Cords from motors in a robot's forearm run up to its hand, most of them in sheaths. This part holds the lower ends of five sheaths, and two idlers. Datum: forearm axis, z up, front toward -y.
- Deck behind: front face y = -1, top z = 104. It has 3.4 mm holes at x = ±17, z = 100.2, and pockets at x = ±(9.75 to 20.25), z = 92.6 to 96.1, 1.45 mm deep.
- Four sheath ends, 4 mm across and 4 long, stand on z = 93 at x = ±14.4 and ±19.6, y = -10.6. Each pushes down with up to 176 N.
- One M3 self-locking nut, 5.5 mm over flats and 4 high, on z = 93.2 at x = -12.4, y = -16.4; 133 N. It holds the hollow adjusting screw in which the fifth sheath ends. It and the sheath end at x = -14.4 serve one motor, which pulls only one of their two cords at a time.
- Idlers 8 × 3 mm on 3 × 8 mm pins at x = ±5.2, y = -8.2, z = 113.5; cord pull 143 N.
- An 18 mm pulley turns at x = 0, z = 85.5.
- Neck opening above z = 106: 27 mm wide, y = -14 to 8.
- The wrist block's rim, 50 mm across, turns over the idlers about x = 0, z = 144, and takes their cords.
- 60 a year.

Sheath ends, nut and idlers must keep their places relative to each other, so I make one piece of them, sintered in PA12. Cutting this shape from solid would take many set-ups.

Two side blocks hold the sheath ends in 4.2 mm sockets over 2 mm floors, with a 2 mm eye for each cord. Their thrust does not shear the screws. A key on each block, 10 mm wide and 1.2 mm deep, stands on the lower face of the deck's pocket. With both motors of one side stalled, 352 N, and an idler's 143 N counted as if it all came straight down on that side, 495 N on 12 mm² is 41 MPa. That is close under the 48 MPa or so that sintered PA12 bears, acceptable for moments only. Two M3 screws from behind, in melted-in inserts, hold the guide against the deck. They are in tension, as the cords pull in front of the keys and tip the guide forward. The side with the nut is the worse: (176 N × 10.2 mm + 133 N × 16 mm + 143 N × 7.8 mm for the idler) / 9.2 mm, the screw's height over the block's lower edge, is about 550 N. Round a 4 × 4 mm insert, 50 mm², that is 11 MPa in shear, acceptable for moments too.

Between the blocks 16 mm stays open for the top of the pulley. An arch over it carries the idlers in a 3.5 mm slot between two cheeks, and the pins are pressed into reamed 2.95 mm seats. The nut sits in a hexagonal pocket on its own boss, and the cord's pull keeps it on its floor.

The part in build123d (millimetres):

```python
"""Tendon guide. Takes the ends of the upper servos' sheaths, and holds the two idlers under the wrist block's rim."""

from build123d import *

ADD = Mode.ADD
CUT = Mode.SUBTRACT
Y = Vector(0, 1, 0)
Z = Vector(0, 0, 1)
SIDES = (-1, 1)
FAR = 70  # reach of a through cut
SEAM = 0.25  # round a cover, or a part in a sintered pocket
NYLON_PRESS = 0.05  # of a steel pin or ring in a sintered seat
LEAD = 0.3  # lead-in of bores and shaft ends
INSERT_L = 4
FERRULE_L = 4
FERRULE_MOUTH = 2
FERRULE_SEAT = 4.2
ADJUSTER_L = 10
NUT_FLATS = 5.5
NUT_H = 4
M3_CLEAR = 3.4
DOWEL_D = 3
IDLER_PIN_L = 8
DOWEL_SEAT = DOWEL_D - NYLON_PRESS
RIM_GROOVE_Y = -8.2
IDLER_W = 3
SPLINE_Z = 8
PULLEY_RIM = 0.6
GROOVE_W = 2
HIGH_DECK = -1
DECK_TOP = 104
SHELF_Z = (52, 57.8)
SHELF_SOCKETS = (13.2, 21)
SHELF_SOCKET_Y = -20
SHELF_FERRULE = (-21.2, -19, SHELF_Z[1] - FERRULE_L)  # the shelf, lower in the forearm, holds three other sheaths; they don't shape this part
GUIDE_X, GUIDE_FRONT, GUIDE_Z, GUIDE_SOCKETS = (8, 22.7), -14.2, (91, 97), (14.4, 19.6)
GUIDE_NUT, GUIDE_NUT_BOSS = (-12.4, -16.4, 93.2), 4.4  # the floor of the nut of the swing pair's adjuster, and its boss's half width
GUIDE_FOOT = 6.6
GUIDE_KEY = ((10, 20), 1.2, (92.6, 95.6))
GUIDE_SCREW = (17, 100.2)
INSERT3_D = 4
RIM_IDLER = (5.2, 113.5)


def peg(at, way, d, length, mode=ADD):
    """A round boss or hole that starts at a point."""
    with Locations(Plane(Vector(at), z_dir=Vector(way))):
        Cylinder(d / 2, length, align=(Align.CENTER, Align.CENTER, Align.MIN), mode=mode)


def taper(at, way, d0, d1, length, mode=ADD):
    with Locations(Plane(Vector(at), z_dir=Vector(way))):
        Cone(d0 / 2, d1 / 2, length, align=(Align.CENTER, Align.CENTER, Align.MIN), mode=mode)


def bore(at, way, d, depth, lead=LEAD):
    """A hole with a lead-in at its mouth."""
    peg(at, way, d, depth, CUT)
    taper(at, way, d + 2 * lead, d, lead, CUT)


def ferrule_seat(floor, way, reach, eye_length, mode=CUT):
    """The socket of a sheath's ferrule, and the tendon's eye through its floor."""
    peg(floor, way, FERRULE_SEAT, reach, mode)
    peg(floor, -Vector(way), FERRULE_MOUTH, eye_length, mode)


def nut_pocket(place):
    """It takes the self-locking nut of a tendon adjuster; the tendon's pull holds the nut on its floor."""
    with BuildSketch(Plane(place)) as pocket:
        RegularPolygon((NUT_FLATS - NYLON_PRESS) / 2, 6, major_radius=False)
    extrude(pocket.sketch, NUT_H + 1, mode=CUT)
    taper(spot(place, 0, 0, NUT_H - 1), heading(place, Z), NUT_FLATS - 0.3, NUT_FLATS + 1.3, 1.1, CUT)
    peg(place.position, heading(place, -Z), M3_CLEAR, ADJUSTER_L - 1, CUT)


def brick(xs, ys, zs, mode=ADD):
    with Locations((sum(xs) / 2, sum(ys) / 2, sum(zs) / 2)):
        Box(abs(xs[1] - xs[0]), abs(ys[1] - ys[0]), abs(zs[1] - zs[0]), mode=mode)


def outline(points, grow=0):
    """A sketch through (u, v) or (u, v, corner radius)."""
    with BuildSketch() as sketch:
        Polygon(*[p[:2] for p in points], align=None)
        for u, v, radius in (p for p in points if len(p) > 2):
            fillet(sketch.vertices().sort_by_distance((u, v, 0))[0], radius)
        if grow:
            offset(amount=grow, kind=Kind.INTERSECTION)
    return sketch.sketch


def through(points, ys, mode=ADD, grow=0):
    """An outline in x and z, drawn out along y."""
    return extrude(Plane.XZ.offset(-min(ys)) * outline(points, grow), abs(ys[1] - ys[0]), dir=Y, mode=mode)


def both(half):
    """An outline's right half and its mirror image."""
    return [*half, *[(-p[0], *p[1:]) for p in reversed(half)]]


def spot(place, *point):
    return (place * Pos(*point)).position


def heading(place, way):
    return spot(place, *way) - place.position


def shelf_nuts():
    return [(x, SHELF_SOCKET_Y, SHELF_Z[1] - NUT_H + 0.2) for x in SHELF_SOCKETS]


def upright_nut(floor):
    return Pos(floor) * Rot(0, 0, 90)


def guide_keys(play, mode):
    """They take the sheaths' thrust from the guide into the deck, and bear on their lower faces."""
    (x0, x1), deep, (z0, z1) = GUIDE_KEY
    for s in SIDES:
        brick((s * (x0 - play), s * (x1 + play)), (HIGH_DECK, HIGH_DECK + deep + play), (z0, z1 + 2 * play), mode)


def groove_z(groove):
    return PULLEY_RIM + GROOVE_W / 2 + groove * (GROOVE_W + PULLEY_RIM)


def guide_floor(x):
    return x, HIGH_DECK - SPLINE_Z - groove_z(0), GUIDE_Z[1] - FERRULE_L


TENDONS = {"middle": ("middle", 0, 1, guide_floor(-GUIDE_SOCKETS[1])), "swing shut": ("thumb swing", 0, -1, guide_floor(-GUIDE_SOCKETS[0])),
           "index": ("index", 0, 1, guide_floor(GUIDE_SOCKETS[0])), "thumb": ("thumb", 0, -1, guide_floor(GUIDE_SOCKETS[1])), "ring": ("ring", 0, -1, SHELF_FERRULE),
           "extend": ("flexion", 0, -1, shelf_nuts()[0]), "flex": ("flexion", 1, 1, shelf_nuts()[1]), "swing open": ("thumb swing", 1, 1, GUIDE_NUT)}
GUIDE_FLOORS = [Vector(tendon[3]) for tendon in list(TENDONS.values())[:4]]

(x0, x1), (z0, z1), (x, z) = GUIDE_X, GUIDE_Z, RIM_IDLER
cheeks = (RIM_GROOVE_Y - IDLER_PIN_L / 2, RIM_GROOVE_Y + IDLER_PIN_L / 2)
with BuildPart() as guide:
    through(both([(x + 4.6, z + 3.5, 3), (x0 + 3.8, z - 9, 4), (x0 + 3.8, z1 - 1)]), cheeks)
    through(both([(x0, z - 8, 3), (x0, z0)]), (-FAR, FAR), CUT)
    through(both([(x0 - 2, z - 4, 2), (x0 - 2, z0)]), (-FAR, RIM_GROOVE_Y), CUT)
    brick((-x1, x1), (RIM_GROOVE_Y - IDLER_W / 2 - SEAM, RIM_GROOVE_Y + IDLER_W / 2 + SEAM), (z - 4.6, z + 5), CUT)
    brick((-x0, x0), (RIM_GROOVE_Y - IDLER_W / 2 - SEAM, RIM_GROOVE_Y + IDLER_W / 2 + SEAM), (z - 9, z), CUT)
    for s in SIDES:
        brick((s * x0, s * x1), (GUIDE_FRONT, HIGH_DECK), (z0, z1))
        brick((s * x0, s * x1), (HIGH_DECK - GUIDE_FOOT, HIGH_DECK), (z1, DECK_TOP))
        bore((s * x, cheeks[0], z), Y, DOWEL_SEAT, IDLER_PIN_L)
    guide_keys(0, ADD)
    for s in SIDES:
        bore((s * GUIDE_SCREW[0], HIGH_DECK, GUIDE_SCREW[1]), -Y, INSERT3_D, INSERT_L + 1.5, 0.2)
    brick((GUIDE_NUT[0] - GUIDE_NUT_BOSS, -x0), (GUIDE_NUT[1] - GUIDE_NUT_BOSS, GUIDE_FRONT), (z0, z1))
    nut_pocket(upright_nut(GUIDE_NUT))
    for floor in GUIDE_FLOORS:
        ferrule_seat(floor, Z, FERRULE_L, z1 - z0)
        taper(floor + Z * (FERRULE_L - LEAD), Z, FERRULE_SEAT, FERRULE_SEAT + LEAD, LEAD, CUT)

result = guide.part
```
